- Role: one of two equal fingers that grip training parts 30 to 45 mm across.
- Datum: the gripper's centre line and the top of the sliding jaw, at mid-travel; x outward.
- Jaw: 9.6 mm wide, from x = 4.5 to 27, with M3 threads at x = 8, 14 and 20. It moves 3 mm each way.
- A rubber pad, 12 by 12 mm and 1.5 mm thick, is bonded to the gripping face.
- Force: up to 375 N outward on each finger, at its tip in the worst case.
- Customers will want to change the gripping range with one hex key, and to copy the finger for parts of their own.
- Twenty a year.

An L with a constant section can be cut from plate in one pass, and customers can copy it easily. It is 12 mm thick 6061, as wide as the pad and drilled through the foot.

The gripping face is at x = 18. With pads on, the gap at mid-travel is 2 × (18 − 1.5) = 33 mm, so the jaws cover 27 to 39 mm. The foot has two holes, 6 mm apart like the jaw's three threads. Moved out by one thread, the fingers cover 39 to 51 mm. With only one moved they cover 33 to 45 mm, 3 mm off centre.

The upright is 7 mm thick and rises 22 mm above the jaw, 16 mm above the 6 mm foot. With 375 N at the tip, the stress at its root is 375 × 16 × 6 / (12 × 7²) = 61 MPa, about a quarter of the yield strength.

The inner corner has a 1 mm radius, and the nearer screw's 5.5 mm head still sits flat beside it.

CAD program (CadQuery, mm):

```python
"""Gripper finger. Cut from plate along its side outline.

Drawn lying on its side: x outward from the gripper's centre line, y up from the top of the jaw,
z across the width, with the centre line at z = 6.
"""

import cadquery as cq

CLEAR = {2.5: 2.9, 3: 3.4, 4: 4.5, 5: 5.5, 6: 6.6, 8: 9, 10: 11, 12: 13.5}

JAW_X = (4.5, 27)
JAW_SCREWS = [(8, 0), (14, 0), (20, 0)]
FINGER_X = (18, 25)
FINGER_L = 22
FINGER_W = 12
FINGER_FOOT = 6

inner, outer = FINGER_X
finger = (
    cq.Workplane("XY")
    .polyline([
        (JAW_X[0], 0),
        (outer, 0),
        (outer, FINGER_L),
        (inner, FINGER_L),
        (inner, FINGER_FOOT),
        (JAW_X[0], FINGER_FOOT),
    ])
    .close()
    .extrude(FINGER_W)
    .edges(cq.selectors.NearestToPointSelector((outer, FINGER_L, FINGER_W / 2)))
    .fillet(3)
    .edges(cq.selectors.NearestToPointSelector((inner, FINGER_FOOT, FINGER_W / 2)))
    .fillet(1)
)

screw_holes = (
    cq.Workplane("XZ", origin=(0, 0, FINGER_W / 2))
    .pushPoints(JAW_SCREWS[:2])
    .circle(CLEAR[3] / 2)
    .extrude(-FINGER_FOOT)
)

result = finger.cut(screw_holes)
```
